The last wheel of a servo that turns endlessly, and the shaft that its horn sits on. Heights are from the wheel's underside, in mm.
- Driven at 11.05 centres by a 9-tooth pinion of glass-filled PBT, module 0.65, 25°, from 0.8 to 6.2; ratio 25:9. Above 6.2 a larger wheel on the same axis comes within 3.57 of this one's axis.
- Two ball bearings, 6 × 10 × 2.5. The lower, from 0 to 2.5, has its inner ring on a fixed post. The upper, from 9.6 to 12.1, has its outer ring in the case.
- The case is 17.5 wide inside; its top is at 12.9.
- Horn: standard 25-tooth spline, 5.9 across, 13.1 to 16.4, with a central screw.
- A fixed 3 mm trimmer shaft stands on the axis up to 6.4. A 2 mm screwdriver must reach it from above.
- 0.62 N·m at stall; 20 N sideways at 22.9.
- 200,000 a year.

Wheel, shaft and spline have to share one axis and carry 0.62 N·m, so they are one moulding. Acetal runs well against the glass-filled pinion.

The wheel has 25 teeth and measures 17.2 mm over the tips, about all that the case allows. Its face is 5.8 mm, which gives 5.0 mm in mesh: 620 / 8.125 = 76 N on the teeth.

The lower bearing is pressed into the wheel between crush ribs, against a shoulder. Above it a 3.8 mm bore leaves the trimmer's shaft free. From there a 2.3 mm hole runs to the tip; it takes the horn's screw and lets the screwdriver through. Cored like that, the 5.4 mm spline root sees 620 / 30 mm³ = 21 MPa in shear.

A 6.7 mm shoulder passes the neighbouring wheel and stops 0.15 mm short of the upper bearing. The bearing's seat has flats with narrow lands between them. There is no stop tab, as it turns without end.

CAD program (CadQuery, mm):

```python
"""Output gear."""

from math import acos, cos, hypot, pi, radians, sin, sqrt, tan
import cadquery as cq

draft_angle = 0.5  # the walls lean by this much
inner_radius = 0.4
lead_in, small_lead_in = 0.3, 0.15
lean = tan(radians(draft_angle))
stage = dict(module=0.65, wheel=25, angle=25, tips=(1.15, 0.7), thick=1.7, z=24.6, face=5.8)
backlash, root_clearance = 0.06, 0.2  # in millimetres, and in modules
end_float = 0.1
stack_float = 0.05
spline_teeth, spline_d, spline_root_d, spline_foot, spline_tip = 25, 5.9, 5.4, 37.7, 41
horn_hole_d = 2.3
free_bore_d, free_bore_top = 3.8, 31.6
coring_inner_d, coring_outer_d, coring_depth = 8, 12, 1.2  # in the wheel's upper face
bearing_bore = 6
bearing_d = 10
bearing_width = 2.5
outer_ring_bore = 8.8
bearing_press, seat_play, bearing_relief, crush_ribs, crush_rib_d = 0.09, 0.1, 0.15, 8, 1
land_play, across_flats, journal_flats = 0.01, 5.92, 12
shoulder_d = 6.7
upper_bearing_z = 34.2


def turned(points):
    """A solid turned about the Z axis from a half section of (diameter, height) points."""
    section = cq.Workplane("XZ").polyline([(d / 2, z) for d, z in points]).close()
    return section.revolve(360, (0, 0, 0), (0, 1, 0))


def boss(d, root, tip):
    """A drafted round boss, with a fillet at its root."""
    root_d, sunk = d + 4 * lean * (tip - root), root - 0.1
    skirt_d = root_d + 3 * lead_in
    body = turned([(0, sunk), (skirt_d, sunk), (skirt_d, root), (root_d, root), (d, tip), (0, tip)])
    return body.edges(cq.selectors.RadiusNthSelector(1)).fillet(lead_in)


def blind_hole(d, mouth, bottom):
    """A blind hole from above, with a lead-in at its mouth."""
    c = small_lead_in
    return turned([(0, mouth), (d + 2 * c, mouth), (d, mouth - c), (d, bottom), (0, bottom)])


def polar(radius, angle):
    return radius * cos(angle), radius * sin(angle)


def tip_d():
    return stage["module"] * (stage["wheel"] + 2 * stage["tips"][1])


def teeth():
    """Involute outline of the wheel (a gap on +x), with rounded roots."""
    alpha, module, count = radians(stage["angle"]), stage["module"], stage["wheel"]
    thick = pi - stage["thick"] - backlash / module
    base, tip = module * count / 2 * cos(alpha), tip_d() / 2
    form = tip - sum(stage["tips"]) * module
    root = form - root_clearance * module
    at_base = thick / count + tan(alpha) - alpha
    first, last = (sqrt((r / base) ** 2 - 1) for r in (form, tip))
    radii = [base * hypot(1, first + (last - first) * k / 4) for k in range(5)]
    flank = [(r, at_base - tan(acos(base / r)) + acos(base / r)) for r in radii]
    pitch, foot, land = 2 * pi / count, flank[0][1], flank[-1][1]
    outline = cq.Workplane("XY").moveTo(*polar(form, pitch / 2 - foot))
    for k in range(count):
        middle = pitch * (k + 0.5)
        outline = (
            outline
            .spline([polar(r, middle - half) for r, half in flank[1:]], includeCurrent=True)
            .threePointArc(polar(tip, middle), polar(tip, middle + land))
            .spline([polar(r, middle + half) for r, half in reversed(flank[:-1])], includeCurrent=True)
            .threePointArc(polar(root, middle + pitch / 2), polar(form, middle + pitch - foot))
        )
    return outline.close()


def tooth_entry(z):
    """The chamfer on the teeth's upper ends at height z, by which they slide into mesh."""
    d, c = tip_d(), small_lead_in
    return turned([(d - 2 * c, z), (d + 2 * c, z), (d + 2 * c, z - 2 * c)])


def bearing_seat():
    """The room of an outer ring that goes in from below: a lead-in, crush ribs, and a shoulder that clears the inner ring."""
    d, top = bearing_d + seat_play, bearing_width
    seat = turned([(0, 0), (d + 2 * lead_in, 0), (d, lead_in), (d, top), (outer_ring_bore, top),
                   (outer_ring_bore, top + bearing_relief), (0, top + bearing_relief)])
    rib_top = 2 * lead_in + bearing_width
    rib = turned([(0, 0), (crush_rib_d / 2, 0), (crush_rib_d, 2 * lead_in), (crush_rib_d, rib_top), (0, rib_top)]).val()
    ribs = (
        cq.Workplane("XY")
        .polarArray((bearing_d - bearing_press + crush_rib_d) / 2, 0, 360, crush_ribs)
        .eachpoint(lambda loc: rib.moved(loc), True)
    )
    return seat.cut(ribs)


def journal(z, length):
    """An inner ring's seat: flats leave narrow lands to centre the ring."""
    plane = cq.Workplane("XY", origin=(0, 0, z))
    flats = plane.polygon(journal_flats, across_flats / cos(pi / journal_flats)).extrude(length)
    return plane.circle((bearing_bore - land_play) / 2).extrude(length).intersect(flats)


z, face = stage["z"], stage["face"]
shoulder, foot, tip = upper_bearing_z - end_float - stack_float - z, spline_foot - z, spline_tip - z
pitch, roof, web = 2 * pi / spline_teeth, free_bore_top - z, face - coring_depth

# Cored wheel without a stop tab, shoulder and journal
coring = turned([(coring_inner_d, face), (coring_inner_d + 0.2, web), (coring_outer_d - 0.2, web), (coring_outer_d, face)])
gear = (
    teeth().extrude(face)
    .cut(tooth_entry(face))
    .cut(coring.edges("<Z").fillet(inner_radius))
    .union(boss(shoulder_d, face, shoulder))
)

# Spline, chamfered at its tip
shank = (
    cq.Workplane("XY", origin=(0, 0, shoulder))
    .circle(spline_d / 2)
    .extrude(tip - shoulder)
    .edges(">Z")
    .chamfer(small_lead_in)
)
groove = [(spline_d + 0.1, -0.41), (spline_d + 0.1, 0.41), (spline_root_d, 0.1), (spline_root_d, -0.1)]
grooves = cq.Workplane("XY", origin=(0, 0, foot))
for k in range(spline_teeth):
    grooves = grooves.polyline([polar(d / 2, (k + 0.5 + part) * pitch) for d, part in groove]).close()
gear = (
    gear.union(shank)
    .union(journal(shoulder, bearing_width + end_float))
    .cut(grooves.extrude(tip - foot))
)

# The horn screw's hole runs through, so that a screwdriver reaches the potentiometer and sets the stop point
gear = gear.cut(blind_hole(horn_hole_d, tip, roof))

# Seat of the lower bearing; the round bore above it leaves the potentiometer's shaft free
free_bore = turned([(0, bearing_width), (free_bore_d, bearing_width), (free_bore_d - 0.1, roof), (0, roof)])
gear = gear.cut(bearing_seat()).cut(free_bore.edges(">Z").fillet(inner_radius))

result = gear
```
